Laboratory staff set time and speed on a mixer with one knob each, wearing gloves. They turn it to choose a value and push it to start or stop.

The knob sits on an encoder shaft that stands square to the panel. With the panel's face as datum, the shaft ends at 8.5 mm. It is 6 mm in diameter, with a flat over its last 7 mm that leaves 4.5 mm across. Turning takes 10 N mm at most. A push takes about 6 N and moves shaft and knob 0.5 mm towards the panel, which the knob must never touch.

The panel's printed film has a 38 mm round opening for each knob, and a ring of the panel should remain visible in it. The film lies flush in a recess, so this ring is 0.3 mm below the datum. The knob must stay on without glue or tools. It is wiped with 70% ethanol at 4 to 40 °C. Two a machine make 4,000 a year.

Gloved fingers need a large rim, so the knob is 33 mm across and 10 mm high. That leaves 2.5 mm of panel showing all round. Turning takes only 10 N mm / 16.5 mm = 0.6 N at the rim, so the side is smooth and easy to wipe.

It is injection moulded in unfilled PBT. The inside is hollow, with a 2.5 mm top and a slim hub, because a solid disc of this height would sink as it cools. The outside tapers by 4° to leave the mould.

The hub has a D-shaped bore, 0.2 mm larger than the shaft all round at its mouth; its flat carries the torque. Three ribs, 6 mm long, press on the shaft by 0.1 mm each. They take up the play and hold the knob by friction, and are easier to mould to size than a whole tight bore.

In ABS this hub might not last. What the ribs don't crush stretches it, by up to 0.1 mm / 3 mm = 3%, and ABS held above about 0.5% can crack where ethanol creeps in; the knob would then come loose. PBT withstands ethanol under strain, and without glass fibre it can stretch this far. It shrinks by about 2% as it cools, ABS by only 0.5%, so the mould is cut larger to suit; the model below has the finished sizes.

The bore is 7.5 mm deep, 0.5 mm more than the shaft's flat is long. Pushed fully home, the knob therefore stops where the flat ends, 1.5 mm above the datum and 1.8 mm off the recessed ring of panel, over three times the switch's travel.

The part in build123d (millimetres):

```python
"""Control knob, unfilled PBT. z = 0 is its open rim, 1.5 mm above the panel's face; its top is at z = 10."""

import math
from build123d import *

KNOB_D = 33
KNOB_H = 10
KNOB_WALL = 2.5
KNOB_HUB, KNOB_PLAY, KNOB_RIB, KNOB_SEAT, KNOB_GRIP = 1.6, 0.2, 1, 6, 0.1  # hub and bore over the shaft; width, length and press of three crush ribs
ENCODER_SHAFT = 6
ENCODER_FLAT = 4.5
UP = (Align.CENTER, Align.CENTER, Align.MIN)


def tan(angle):
    return math.tan(math.radians(angle))


def d_section(over):
    """The encoder's 6 mm D shaft, larger all round by over."""
    with BuildSketch(mode=Mode.PRIVATE) as section:
        Circle(ENCODER_SHAFT / 2 + over)
        with Locations((0, ENCODER_FLAT - ENCODER_SHAFT / 2 + over)):
            Rectangle(2 * ENCODER_SHAFT, ENCODER_SHAFT, align=(Align.CENTER, Align.MIN), mode=Mode.SUBTRACT)
    return section.sketch


with BuildPart() as knob:
    Cone(KNOB_D / 2, KNOB_D / 2 - KNOB_H * tan(4), KNOB_H, align=UP)
    fillet(knob.edges().sort_by(Axis.Z)[-1], 1.5)
    with BuildSketch():
        Circle(KNOB_D / 2 - KNOB_WALL)
        add(d_section(KNOB_HUB), mode=Mode.SUBTRACT)
    extrude(amount=KNOB_H - KNOB_WALL, taper=1, mode=Mode.SUBTRACT)
    fillet(knob.faces().filter_by(Plane.XY).sort_by(Axis.Z)[-2].edges(), 0.5)
    extrude(d_section(KNOB_PLAY), KNOB_H - KNOB_WALL, taper=0.6, mode=Mode.SUBTRACT)
    with BuildSketch(Plane.XY.offset(KNOB_H - KNOB_WALL)):
        with PolarLocations(ENCODER_SHAFT / 2 + KNOB_RIB / 2 - KNOB_GRIP, 2, 210, 240):
            Circle(KNOB_RIB / 2)
        with Locations((0, ENCODER_FLAT - ENCODER_SHAFT / 2 + KNOB_RIB / 2 - KNOB_GRIP)):
            Circle(KNOB_RIB / 2)
    extrude(amount=-KNOB_SEAT)

result = knob.part
```
